The owner lifts a pool robot's filter canister by this folding handle, at worst brim-full of water and dirt, 65 N. From the middle of its pivot line, which runs sideways, the canister has a central hump 26 mm to each side and 8 mm to the rear, whose side walls have bearing notches 5.9 mm wide; end stops stand 74.3 mm to each side. Two rests, 54 to 66 mm out and just behind the pivot, hold the handle 18 degrees above level to the rear, and an edge 5 mm ahead and 8 mm up stops it after 90 degrees of swing. A wet hand must get hold of it; chlorinated water, 20,000 a year.

Glass-filled PP is stiff, and unlike nylon it hardly takes up water. I mould a flat bow, 4.6 mm thick, that parts in its middle plane and needs no slide.

The bow arches 68 mm back from the pivot and is 24 mm wide at the grip. Its inner edge lies 44 mm back, which leaves 36 mm behind the hump for fingers. The legs spread to 73 mm each side and the pivot rods' ends to 74, just inside the end stops, so the handle can't wander sideways.

From each leg a 5.6 mm rod runs inward to 17 mm from the middle, through the hump's wall, with 0.3 mm of play in the notch. Each rod carries 33 N about 2 mm from the leg's inner face, roughly 4 MPa. The web that ties leg and rod together is 11 mm deep and sees at most about 7 MPa, so the grip and not the strength sets the sizes.

The part in CadQuery (millimetres):

```python
"""Filter handle. About its pivot, lying flat."""

import cadquery as cq

BAIL_ROD = 5.6
BAIL_T = 4.6
BAIL_X = 73
BAIL_REACH = 68

bail = (
    cq.Workplane("XY")
    .moveTo(BAIL_X, 0)
    .spline(
        [(BAIL_X - 16, BAIL_REACH - 20), (0, BAIL_REACH)],
        tangents=[(0.1, 1), (-1, 0)],
        includeCurrent=True,
    )
    .lineTo(0, BAIL_REACH - 24)
    .spline(
        [(BAIL_X - 34, BAIL_REACH - 37), (BAIL_X - 28, 11)],
        tangents=[(1, 0), (-1, -0.5)],
        includeCurrent=True,
    )
    .lineTo(27.2, 11)
    .lineTo(27.2, 0)
    .close()
    .extrude(BAIL_T / 2, both=True)
    .mirror("YZ", union=True)
)

rod = cq.Workplane("YZ", origin=(17, 0, 0)).circle(BAIL_ROD / 2).extrude(BAIL_X - 16)

result = bail.union(rod).union(rod.mirror("YZ"))
```
